This is the moving platform of a lift that raises sample holders, one of nine side by side at steps of 13.85 degrees around a centre 235 mm in front of it. From the platform's centre on top (X right, Y back, Z up), the holder has a 22 mm spigot and two M3 screws on opposite corners of a 31 mm square, and presses down with 10 N, or 34 N if it jams; behind, a guide block 20 mm wide has its face at Y 27, with four M3 threads 3 mm deep, 15 × 10 mm apart about X 12.5, Z -13.65. A belt bar lies against X -4.1 at Z -5.5, with M2 screws at Y 30 and 35.5, and the belt pulls it up at Y 49.5; a 4 × 3 mm magnet must face a sensor's housing 2.5 mm behind the guide block's face, at X -2.5, Z -20.5; a fixed stop below the bar reaches up to Z -9.5, and the deck is 39 mm down. Ninety a year, and light, since the motor lifts it.

The platform hangs on a guide behind it, so it becomes an angle: a plate for the holder and a leg for the guide block. I mill both from one piece of 6061-T6, which saves a joint and weight.

The plate is 45 × 48 × 4 mm. At 45 mm wide it leaves 6.9 mm to the next platform at the front corners, where they come closest. The hole is 23 mm with a 1.5 mm chamfer to lead the spigot in.

The leg is 3.3 mm thick. That lets M3 × 6 screws reach 2.7 mm into threads 3 mm deep without touching bottom. Bending is small: the holder presses down at Y 0 and the belt pulls up at Y 49.5, so even if only the 20 mm in front of the guide block carry it, 34 N at 49.5 mm gives about 68 MPa across the upper screw holes, and 6061-T6 yields at 240 MPa or more.

A lug of 8 × 11 × 8 mm behind the leg carries the belt bar and stays above the fixed stop. The magnet sits in a pocket 2 mm deep, so 1 mm stands out toward the sensor. Four M2 threads in the edges are spare.

The part in FreeCAD (millimetres):

```python
"""Seat."""

import math
import FreeCAD as App
import Part
from FreeCAD import Vector

PITCH = {2: 0.4, 2.5: 0.45, 3: 0.5}
TAP_DRILL = {2: 1.6, 2.5: 2.05, 3: 2.5}
CAP_HEAD = {2: (3.8, 2, 1.5), 2.5: (4.5, 2.5, 2), 3: (5.5, 3, 2.5)}  # ISO 4762
LEAD_IN = 0.3
GLUE_GAP = 0.1
DRILL_POINT = 118
MOTOR_HOLES = 31
COLUMN_AT = Vector(8, 37, 0)
RAIL_W = 9
RAIL_X, RAIL_Z0 = RAIL_W / 2, 1
RAIL_AT = COLUMN_AT + Vector(RAIL_X, 0, RAIL_Z0)
RAIL_PITCH, RAIL_END, RAIL_HOLES = 20, 7.5, 6
RAIL_HOLE_Z = [RAIL_Z0 + RAIL_END + k * RAIL_PITCH for k in range(RAIL_HOLES)]
BLOCK_L = 30.8
BLOCK_H = 10
BLOCK_HOLES, BLOCK_THREAD = (15, 10), 3
WORK_STROKE, OVERTRAVEL = 63, 1
STROKE = WORK_STROKE + OVERTRAVEL
BUFFER_ROOM = 1
BLOCK_Z = RAIL_HOLE_Z[-1] - (CAP_HEAD[3][0] + BLOCK_L) / 2 - BUFFER_ROOM - STROKE
SEAT_AT = Vector(0, 0, 39)
SEAT_W, SEAT_T = 45, 4
SEAT_Y0, SEAT_Y1 = -21, COLUMN_AT.y - BLOCK_H
SEAT_HOLE_D, SEAT_HOLE_CHAMFER = 23, 1.5
SEAT_EDGE_HOLE_X, SEAT_SIDE_HOLE_Y = (-20, -7.5, 12.5), -17.5
LEG_H, LEG_HOLE_D, SEAT_SCREW_L = 24, 3.2, 6
LEG_T = SEAT_SCREW_L - BLOCK_THREAD + 0.3  # the screws end short of the bottom of the block's thread
LUG_W, LUG_L, LUG_H = 8, 11, 8
BAR_AT = Vector(-4.1, SEAT_Y1, 33.5)
BAR_SCREW_Y = (3, 8.5)
STOP_AT = Vector(COLUMN_AT.x, 44.5, 0)
STOP_W = 15
NOSE_W = 9
NOSE_X = NOSE_W / 2 - STOP_W
MAGNET_D = 4
HOME_MAGNET_Z = 18.5
HOME_MAGNET_DEPTH = 2


def cutter(d, depth, tap=False, through=False, sink=0):
    """The room of one hole, from the origin down."""
    r = d / 2
    mouth = d + LEAD_IN if tap else sink  # sink: diameter of a 90 degree countersink
    points = [(0, 0)]
    points += [(mouth / 2, 0), (r, r - mouth / 2)] if mouth else [(r, 0)]
    points.append((r, -depth))
    if tap and not through:
        drill_r = TAP_DRILL[d] / 2
        drill_depth = depth + 3 * PITCH[d]
        points += [(drill_r, -depth), (drill_r, -drill_depth)]
        points.append((0, -drill_depth - drill_r / math.tan(math.radians(DRILL_POINT / 2))))
    else:
        points.append((0, -depth))
    points.append(points[0])
    profile = Part.Face(Part.makePolygon([Vector(x, 0, z) for x, z in points]))
    return profile.revolve(Vector(0, 0, 0), Vector(0, 0, 1), 360)


def holes(at, way, d, depth, **kind):
    """Equal holes: where they enter, the way they run."""
    turn = App.Rotation(Vector(0, 0, -1), way)
    cutters = []
    for point in at:
        hole = cutter(d, depth, **kind)
        hole.Placement = App.Placement(Vector(*point), turn)
        cutters.append(hole)
    return cutters


RIGHT, LEFT = Vector(1, 0, 0), Vector(-1, 0, 0)
BACK, FRONT = Vector(0, 1, 0), Vector(0, -1, 0)
DOWN = Vector(0, 0, -1)
SIGNS = (-1, 1)
BLOCK_PATTERN = [(i * BLOCK_HOLES[0] / 2, j * BLOCK_HOLES[1] / 2) for i in SIGNS for j in SIGNS]

# load screws
SEAT_TAPS = holes([(s * MOTOR_HOLES / 2, -s * MOTOR_HOLES / 2, 0) for s in SIGNS], DOWN, 3, SEAT_T, tap=True, through=True)
# edge holes
EDGE_TAPS = holes([(x, SEAT_Y0, -SEAT_T / 2) for x in SEAT_EDGE_HOLE_X], BACK, 2, 2.5, tap=True)
# side hole
FLANK_TAP = holes([(SEAT_W / 2, SEAT_SIDE_HOLE_Y, -SEAT_T / 2)], LEFT, 2, 2.5, tap=True)
# magnet seat
HOME_MAGNET_SEAT = holes(
    [(STOP_AT.x + NOSE_X, SEAT_Y1, HOME_MAGNET_Z - SEAT_AT.z)],
    FRONT, MAGNET_D + GLUE_GAP, HOME_MAGNET_DEPTH, sink=MAGNET_D + GLUE_GAP + 2 * LEAD_IN)
# block screws
SEAT_SCREWS = holes(
    [(RAIL_AT.x + x, SEAT_Y1, BLOCK_Z - SEAT_AT.z + z) for x, z in BLOCK_PATTERN],
    FRONT, LEG_HOLE_D, LEG_T, through=True)
# bar screws
LUG_TAPS = holes(
    [(BAR_AT.x - LUG_W, SEAT_Y1 + y, BAR_AT.z - SEAT_AT.z) for y in BAR_SCREW_Y],
    RIGHT, 2, LUG_W, tap=True, through=True)

seat = Part.makeBox(SEAT_W, SEAT_Y1 - SEAT_Y0, SEAT_T, Vector(-SEAT_W / 2, SEAT_Y0, -SEAT_T))
seat = seat.cut(Part.makeCylinder(SEAT_HOLE_D / 2, SEAT_T + 2, Vector(0, 0, -SEAT_T - 1)))
rim = [e for e in seat.Edges if isinstance(e.Curve, Part.Circle) and abs(e.CenterOfMass.z) < 0.001]
seat = seat.makeChamfer(SEAT_HOLE_CHAMFER, rim)
# the leg for the guide block
leg = Part.makeBox(SEAT_W, LEG_T, LEG_H, Vector(-SEAT_W / 2, SEAT_Y1 - LEG_T, -LEG_H))
# the lug for the belt bar
lug = Part.makeBox(LUG_W, LUG_L, LUG_H, Vector(BAR_AT.x - LUG_W, SEAT_Y1, -LUG_H))
seat = seat.multiFuse([leg, lug]).removeSplitter()
seat = seat.cut(SEAT_TAPS + EDGE_TAPS + FLANK_TAP + SEAT_SCREWS + LUG_TAPS + HOME_MAGNET_SEAT)

result = seat
Part.show(result)
```
